A double-acting air cylinder drives our bench crimper, and this is its piston. It runs in a honed 80 mm bore, between two rubber stop rings whose faces are 37 mm apart, and must travel 20 mm. Each ring is 42 mm outside and 28 mm inside.

The rod comes from the front. It has a 14 mm shoulder, then an M8 stud 23 mm long, plain 8 mm for its first 10 mm and threaded from there on, for a washer of 1.6 mm and a locknut of 9.2 mm. Behind the piston's rear stop there is a pocket 20 mm wide, in which stud and nut may stand out by up to 8 mm.

The working stroke pulls on the rod with 3.4 kN at 0.7 MPa. The driving link also pushes the rod sideways with up to 0.5 kN, so the piston must be guided. Oiled air, tight at 0.8 MPa, 25 strokes a minute through a shift. We need 1,000 a year.

The stops leave 37 − 20 = 17 mm for the piston's length, and seal, guide and nut must share it. It is turned from 6061, with rim, grooves, hole and rod face in one chucking so that they run true, and then anodised.

The rim is 79.6 mm, 0.2 mm clear of the bore all round. A PTFE band in a 5.6 mm groove takes the side load, so metal does not touch the barrel. Ahead of it a 3.5 mm O-ring sits in a groove of 74 mm root, which squeezes it by 0.5 / 3.5 = 14%.

The nut is sunk 6 mm. On the rear face, washer and nut would stand out 10.8 mm, too far for the 8 mm pocket. The sunk seat is 24 mm wide and stays inside the stop ring's bore. Tightened to 10 N m, the nut clamps with about 10 / (0.2 × 0.008) = 6,250 N. Even with the whole pull of 3,400 N on top, the washer presses on the seat with 9,650 / 146 mm² = 66 MPa, and 6061-T6 yields only at about 275 MPa.

A 10.4 mm recess in the front face holds a small O-ring round the stud, so air cannot leak along the thread.

The part in CadQuery (millimetres):

```python
"""Piston."""

import cadquery as cq

EDGE = 0.3
BORE = 80
PISTON_D, PISTON_L, PISTON_HOLE, NUT_SEAT_D, NUT_SEAT_AT = 79.6, 17, 8.1, 24, 11
PISTON_SEAL_AT, PISTON_GROOVE_D, PISTON_GROOVE_W = 4.3, 74, 4.7  # for O-ring 73 x 3.5
BAND_AT, BAND_W, BAND_GROOVE_D = 12.3, 5.6, 77
STUD_SEAL_D, STUD_SEAL_W = 10.4, 2  # for O-ring 8 x 1.5


def groove(outside, root, width, at):
    return (
        cq.Workplane("XY", origin=(0, 0, at - width / 2))
        .circle(outside / 2)
        .circle(root / 2)
        .extrude(width)
    )


result = (
    cq.Workplane("XY")
    .circle(PISTON_D / 2)
    .extrude(PISTON_L)
    .faces("<Z or >Z")
    .edges()
    .chamfer(EDGE)
    .cut(groove(BORE, PISTON_GROOVE_D, PISTON_GROOVE_W, PISTON_SEAL_AT))
    .cut(groove(BORE, BAND_GROOVE_D, BAND_W, BAND_AT))
    .faces(">Z")
    .workplane(origin=(0, 0, PISTON_L))
    .cboreHole(PISTON_HOLE, NUT_SEAT_D, PISTON_L - NUT_SEAT_AT)
    .cut(cq.Workplane("XY").circle(STUD_SEAL_D / 2).extrude(STUD_SEAL_W))
)
```
